Branches and logs up to 130 mm thick and 20 kg slide down a crusher's hopper, and this part has to lead them from above into the throat. Measured out from the casing's upright wall, and up from the line where the underside of the hopper's 56° floor meets it, the throat's top edge is at 0 out and 283 mm up, and the hopper's back ends 22 mm out and 424 mm up, leaning outward at 45°; the side walls are 192 mm apart, and the wood slides on a face 16 mm above the floor's underside. A corner deflector meets the part's underside along a line from 45 mm off the middle, at the throat, to 83 mm off it, 108 mm further up the slope; the hopper stands under a roof, and 300 are needed a year.

Wood should be squeezed gently toward the throat, and nothing should catch on the way in. One sheet with one bend does both.

The lower leg is about 121 mm long and rises at 64°, 8° steeper than the floor. The room above the sliding face so narrows by 121 x sin 8° = 17 mm, from 155 mm at the bend to 138 mm at the throat. A 130 mm log still has 8 mm to spare. The upper leg, about 41 mm long, runs from the bend up to the hopper's back at 45°. It slopes a log's end down to the bend and keeps wood out of the space behind.

The sheet is 4 mm S235, cut by laser, bent to an inside radius of 5 mm and welded between the side walls. With a 20 kg log resting on the middle of the upper leg, 196 N x 192 mm / 4 = 9.4 N m, or 86 MPa even without the lower leg's help.

The model, in CadQuery:

```python
"""Hopper roof. Out from the casing's wall is -x, up is y, and z runs across from the middle."""

from math import cos, radians, sin, tan
import cadquery as cq

EDGE = 1  # the roof meets the hopper's back so far below its upper end
SHELL_T = 4
BEND_R = 5
HOPPER_X0, HOPPER_X1, HOPPER_Z, HOPPER_ANGLE, HOPPER_L = 65, 265, 575, 56, 480
HOPPER_W = HOPPER_X1 - HOPPER_X0 - 2 * SHELL_T
BACK_LEAN = 22  # the top of the back wall leans in at 45 degrees
RIM_ANGLE = 6
THROAT_Z1 = 858
BACK_Z = 875
SPOUT_ANGLE, SPOUT_MOUTH_ANGLE = 64, 45  # the roof that leads the log into the throat, and its lead-in under the rim


def polar(r, angle, centre=(0, 0)):
    return (centre[0] + r * cos(radians(angle)), centre[1] + r * sin(radians(angle)))


def slope(s, n=0):
    """The point s up the hopper's floor and n above its underside, seen from the side."""
    return polar(n, 90 - HOPPER_ANGLE, polar(s, 180 - HOPPER_ANGLE))


def rim_height(y):
    front = slope(HOPPER_L)
    return front[1] + (y - front[0]) * tan(radians(RIM_ANGLE))


def hopper_back_line():
    top = rim_height(-BACK_LEAN)
    return [(0, BACK_Z - HOPPER_Z), (0, top - BACK_LEAN), (-BACK_LEAN, top)]


def hopper_roof_line():
    """From the top of the throat up along the log, then back to the upper end of the hopper's back."""
    foot, top = (0, THROAT_Z1 - HOPPER_Z), polar(-SHELL_T, SPOUT_MOUTH_ANGLE, polar(EDGE, SPOUT_MOUTH_ANGLE - 90, hopper_back_line()[-1]))
    length = (cq.Vector(top) - cq.Vector(foot)).dot(cq.Vector(polar(1, 90 + SPOUT_MOUTH_ANGLE))) / sin(radians(SPOUT_ANGLE + SPOUT_MOUTH_ANGLE))
    return [foot, polar(length, 180 - SPOUT_ANGLE, foot), top]


points = hopper_roof_line()
width = HOPPER_W
radius = BEND_R
thickness = SHELL_T

# the sheet lies to the left of the roof line
foot, knee, top = points
foot_normal, top_normal = 270 - SPOUT_ANGLE, 90 + SPOUT_MOUTH_ANGLE
outer_knee = polar(
    thickness / cos(radians((foot_normal - top_normal) / 2)),
    (foot_normal + top_normal) / 2,
    knee,
)

result = (
    cq.Workplane("XY", origin=(0, 0, -width / 2))
    .polyline([
        foot,
        knee,
        top,
        polar(thickness, top_normal, top),
        outer_knee,
        polar(thickness, foot_normal, foot),
    ])
    .close()
    .extrude(width)
    .edges(cq.selectors.NearestToPointSelector((*knee, 0)))
    .fillet(radius)
    .edges(cq.selectors.NearestToPointSelector((*outer_knee, 0)))
    .fillet(radius + thickness)
)
```
